This bar is the optical bench of an ellipsometer's 4 kg lighting arm. Zero is on its front face at the wafer end, under the beam; x runs away from the wafer, y to the low side.

- Mounts in front, on tongues 11.98 wide and 2 high: x 34 to 66, 114 to 146 and 224 to 244. They take M4 from behind at (50, ±20), (130, ±20) and (234, ±14).
- Saddle 20 mm behind the front face, x 22 to 142: M6 at x 36 and 110, y ±20; 6 mm dowels at x 52 and 122, y 28, entering 6 mm; cables at (93, 28).
- Ends, x 0 and 328: M4 at y ±18, 11 and 6 mm deep from the front face; at x 328 also M3 at y -0.5 and 8.5, 15 deep.
- Cover, 77 wide inside: M4 at x 7, 111 and 215, 14 deep.

The dowels may add 0.02° to the arm's angle. Yearly need: 30.

All the optics must line up on one beam, so they stand on one bar, 328 × 77 × 20 mm. It is milled from 6061-T6 and anodised black.

Three keyways, 12 mm wide, lie on the beam's line and are cut parallel to the finished sides. They leave the tongues 0.02 mm of play. At 2.5 mm deep they clear the tongues' tips, so each mount rests on the face.

The back is machined first, with the dowel holes. These are 6.02 mm wide and 70 mm apart, which lets the bar turn on the saddle by atan(0.02 / 70) = 0.016°. The dowels' other ends have the same play in the head plate that carries the arm, so the arm could turn by 0.033° in all, more than the 0.02° allowed. The bar is therefore pushed down against both dowels before the saddle's screws are tightened. That takes up its share and leaves 0.016°.

Four of the mounts' screws lie under the saddle. All six heads are therefore sunk 8 mm, which leaves 12 mm to clamp. The bar stands on edge to gravity: even the arm's full 40 N at the far end would bend the 186 mm overhang by only 40 × 186³ / (3 × 69,000 × 20 × 77³ / 12) = 0.002 mm.

A 16 mm hole passes the cables.

The model, in CadQuery:

```python
"""Left spine."""

import math
import cadquery as cq

SIDES = (-1, 1)
PITCH = {3: 0.5, 4: 0.7, 6: 1}
CLEARANCE = {4: 4.5}
COUNTERBORE = {4: 8}
SLIP = 0.02

ARM_W = 80
ARM_START = 116
ARM_END = 444
COVER_T = 1.5
SPINE_L, SPINE_W, SPINE_T = ARM_END - ARM_START, ARM_W - 2 * COVER_T, 20
KEY_W = 12
KEYWAY_DEEP = 2.5
KEYWAY_OVER = 6
CABLE_X = 209 - ARM_START
CABLE_HOLE_D = 16
LOW_SIDE = 28  # the y of the cable hole and the dowel holes
COVER_SCREW_X, COVER_SCREW_PITCH = 123 - ARM_START, 104
END_PLATE_T = 3
SADDLE_X = 198 - ARM_START
SADDLE_T = 18
DOWELS, DOWEL_D, DOWEL_L, DOWEL_OUT = (-30, 40), 6, 32, 8  # they pass through the saddle into spine and head plate
GUIDE_Y = 4
GUIDE_WEB_T = 5
COMPENSATOR, POLARIZER = 150 - ARM_START, 230 - ARM_START
ROTATOR_L = 32
HOLDER = 340 - ARM_START
HOLDER_T = 20
MOUNTS = [(COMPENSATOR, ROTATOR_L, 40), (POLARIZER, ROTATOR_L, 40), (HOLDER, HOLDER_T, 28)]  # start, length, distance between the foot screws

# The faces that are drilled, each seen from outside
BACK = cq.Plane(origin=(0, 0, -SPINE_T), xDir=(1, 0, 0), normal=(0, 0, -1))  # its y runs along -y
START = cq.Plane(origin=(0, 0, 0), xDir=(0, 1, 0), normal=(-1, 0, 0))  # its y runs along -z
END = cq.Plane(origin=(SPINE_L, 0, 0), xDir=(0, 1, 0), normal=(1, 0, 0))


def on(body, plane, points):
    """The body, with points on one of its faces ready for holes."""
    return body.copyWorkplane(cq.Workplane(plane)).pushPoints(points)


def thread_depth(d, length):
    """From the head's seat to the end of a blind thread, a pitch and a half past the screw's tip."""
    return length + math.ceil(3 * PITCH[d]) / 2


def tap(body, plane, points, d, length, grip):
    """Blind tapped holes, with the drill's run-out. grip: from the head's seat to the start of the female thread."""
    pitch = PITCH[d]
    depth = thread_depth(d, length) - grip
    return on(body, plane, points).cboreHole(d - pitch, d, depth, depth + 2 * pitch)


spine = cq.Workplane("XY").box(SPINE_L, SPINE_W, SPINE_T, centered=(False, True, False)).translate((0, 0, -SPINE_T))

# A keyway for each mount
for start, length, _ in MOUNTS:
    keyway = (
        cq.Workplane("XY", origin=(start + length / 2, 0, -KEYWAY_DEEP))
        .box(length + 2 * KEYWAY_OVER, KEY_W, KEYWAY_DEEP, centered=(True, True, False))
        .edges("|Z")
        .fillet(5)
    )
    spine = spine.cut(keyway)

# Cable hole and dowel holes
spine = on(spine, BACK, [(CABLE_X, -LOW_SIDE)]).hole(CABLE_HOLE_D)
spine = on(spine, BACK, [(SADDLE_X + x, -LOW_SIDE) for x in DOWELS]).hole(DOWEL_D + SLIP, DOWEL_L - DOWEL_OUT + 2 - SADDLE_T)

# Threads for cover, nose, end plate and saddle
for side in SIDES:
    edge = cq.Plane(origin=(0, side * SPINE_W / 2, 6 - SPINE_T), xDir=(1, 0, 0), normal=(0, side, 0))
    spine = tap(spine, edge, [(COVER_SCREW_X + k * COVER_SCREW_PITCH, 0) for k in range(3)], 4, 8, COVER_T)
spine = tap(spine, START, [(side * 18, 11) for side in SIDES], 4, 16, 8)
spine = tap(spine, END, [(side * 18, -6) for side in SIDES], 4, 10, END_PLATE_T)
spine = tap(spine, BACK, [(SADDLE_X + x, side * 20) for x in (-46, 28) for side in SIDES], 6, 20, 10)

# Two screws from the spine's back into the foot of each mount
feet = [(start + length / 2, side * apart / 2) for start, length, apart in MOUNTS for side in SIDES]
spine = on(spine, BACK, feet).cboreHole(CLEARANCE[4], COUNTERBORE[4], SPINE_T - 12)

# Guide screws, through the end plate into the spine
spine = tap(spine, END, [(GUIDE_Y + side * 4.5, 5 - SPINE_T) for side in SIDES], 3, 16, GUIDE_WEB_T + END_PLATE_T)

result = spine
```
